When a mobile machine of about 180 kg rocks over a door sill, one castor can carry 900 N. Its 1.9 mm floor sheet would bend there, so each pair of castors needs a reinforcement on top of the floor.

Datum: midway between the two castors, on the floor's top face.
- Castor centres at y ±319; each has four M8 bolts at 44.5 mm across the machine's length axis x and 73 mm along y. The castors swivel, and a wheel stands 43 mm off its castor's centre, toward any side. The hexagon heads, 13 across flats, sit on this part.
- The side walls that carry the floor stand at y ±368.8; the floor's bends begin at y ±363.9.
- An upturned rim stands at x 40 on one side, and the ends of the screws through it reach in to x 36; the other side is free to x -50.
- 600 a year, indoors.

A castor's centre lies 50 mm inside a side wall, and its wheel can trail another 43 mm toward the middle. With the side walls as supports, 900 N acting 93 mm inside one of them gives a bending moment of about 73 N m. A flat strip 70 mm wide and 1.9 mm thick would reach about 1700 MPa. Turning up two 20 mm legs makes a channel that sees about 185 MPa in bending at the bolt holes, against 355 MPa yield, even without help from the floor. A wheel that trails along x also twists the channel, by up to 39 N m. An open channel is weak in twist, so there it does need the floor that it is welded to; rolling a loaded machine over a sill must still show that the two hold.

So it is a 70 × 20 mm channel in 1.9 mm S355, laser cut and bent to a 3 mm inside radius. The flat between the bends is 60.2 mm wide, just enough for bolt heads at 44.5 mm centres, whose corners span 59.5 mm. Its 726 mm length ends 0.9 mm short of the floor's bends, so it lies flat. One piece covers both castors with eight 9 mm holes. It is spot welded to the floor and then powder coated with it.

The part in build123d (millimetres):

```python
"""Castor bearer. Spot welded to the floor in two rows at a pitch of 50, it keeps a castor that meets a sill from bending the floor."""

from build123d import *

SHEET = 1.21  # 18 gauge
HEAVY = 1.9  # 14 gauge, floor and bearer
FLOOR_R = 3  # floors and bearers are of S355, which wants a wider bend
RELIEF = 2
NARROW = 16  # length of the cylinders that cut the holes
CLEAR = {3: 3.4, 4: 4.5, 5: 5.5, 6: 6.6, 8: 9}
BOLT_D = 8
BASE_Z = 128
FLOOR_TOP = BASE_Z + HEAVY
BEARER_L, BEARER_W, BEARER_H = 726, 70, 20  # a channel over each pair of castors
CASTOR_X = 429
CASTOR_Y = 319
CASTOR_HOLES = (44.5, 73)
SIGNS = (-1, 1)
CORNERS = [(sx, sy) for sx in SIGNS for sy in SIGNS]


def twice(*places):
    """These places, and the same after half a turn about z."""
    return [*places, *(Rot(0, 0, 180) * p for p in places)]


def within(outer, inner):
    return [a * b for a in outer for b in inner]


def grid(pitch_x, pitch_y, columns, rows):
    return [Pos((i - (columns - 1) / 2) * pitch_x, (k - (rows - 1) / 2) * pitch_y) for i in range(columns) for k in range(rows)]


BEARER_AT = twice(Pos(CASTOR_X, 0, FLOOR_TOP))
CASTOR_AT = [Pos(sx * CASTOR_X, sy * CASTOR_Y) * Rot(0, 0, 90 + 90 * sx) for sx, sy in CORNERS]
CASTOR_BOLTS = within(CASTOR_AT, [Pos(0, 0, FLOOR_TOP + HEAVY) * p for p in grid(*CASTOR_HOLES, 2, 2)])


def plate(length, width, t, at=(0, 0), radius=0, mode=Mode.ADD):
    with BuildSketch() as outline, Locations(at):
        RectangleRounded(length, width, radius) if radius else Rectangle(length, width)
    extrude(outline.sketch, t, mode=mode)


def profile(corners):
    """Draws an outline in the open sketch; a corner is (x, y) or (x, y, radius)."""
    with BuildSketch(mode=Mode.PRIVATE) as outline:
        Polygon(*(corner[:2] for corner in corners), align=None)
        for x, y, radius in (corner for corner in corners if len(corner) == 3):
            fillet(outline.vertices().sort_by_distance((x, y))[0], radius)
    add(outline.sketch)


def pierce(place, fasteners, d):
    """Holes for these fasteners, in the piece that stands at this place."""
    with Locations(*(place.inverse() * p for p in fasteners)):
        Cylinder(d / 2, NARROW, mode=Mode.SUBTRACT)


def edge(x, y, heading, on=Plane.XY):
    """Where a bend starts on the face of a sheet: the middle of its line, and the way out of the sheet in degrees."""
    return Plane(on.location * Pos(x, y) * Rot(0, 0, heading))


def fold(start, width, leg, t=SHEET, angle=90, radius=None, outline=None, relieved=False):
    """A bend toward +z of start, and a flat leg, which may have an outline. Gives the edge at the end of the leg."""
    outer = (radius or t) + t
    if relieved:
        with BuildSketch(start) as notch:
            Rectangle(3 * t, width, align=(Align.MIN, Align.CENTER))
            with Locations(*((t, s * (width + RELIEF) / 2) for s in SIGNS)):
                SlotCenterToCenter(3 * t, RELIEF)
        extrude(notch.sketch, t, mode=Mode.SUBTRACT)
    with BuildSketch(Plane(start.origin, x_dir=start.y_dir, z_dir=start.x_dir)) as section:
        Rectangle(width, t, align=(Align.CENTER, Align.MIN))
    revolve(section.sketch, Axis(start.origin + start.z_dir * outer, -start.y_dir), angle)
    face = Plane(start.location * Pos(0, 0, outer) * Rot(0, -angle, 0) * Pos(0, 0, -outer))
    with BuildSketch(face) as flat:
        profile(outline) if outline else Rectangle(leg, width, align=(Align.MIN, Align.CENTER))
    extrude(flat.sketch, t, dir=face.z_dir)
    return edge(leg, 0, 0, face)


outer = FLOOR_R + HEAVY
with BuildPart() as part:
    plate(BEARER_W - 2 * outer, BEARER_L, HEAVY)
    for s in SIGNS:
        fold(edge(s * (BEARER_W / 2 - outer), 0, 90 - 90 * s), BEARER_L, BEARER_H - outer, HEAVY, radius=FLOOR_R)
    pierce(BEARER_AT[0], CASTOR_BOLTS, CLEAR[BOLT_D])

result = part.part
```
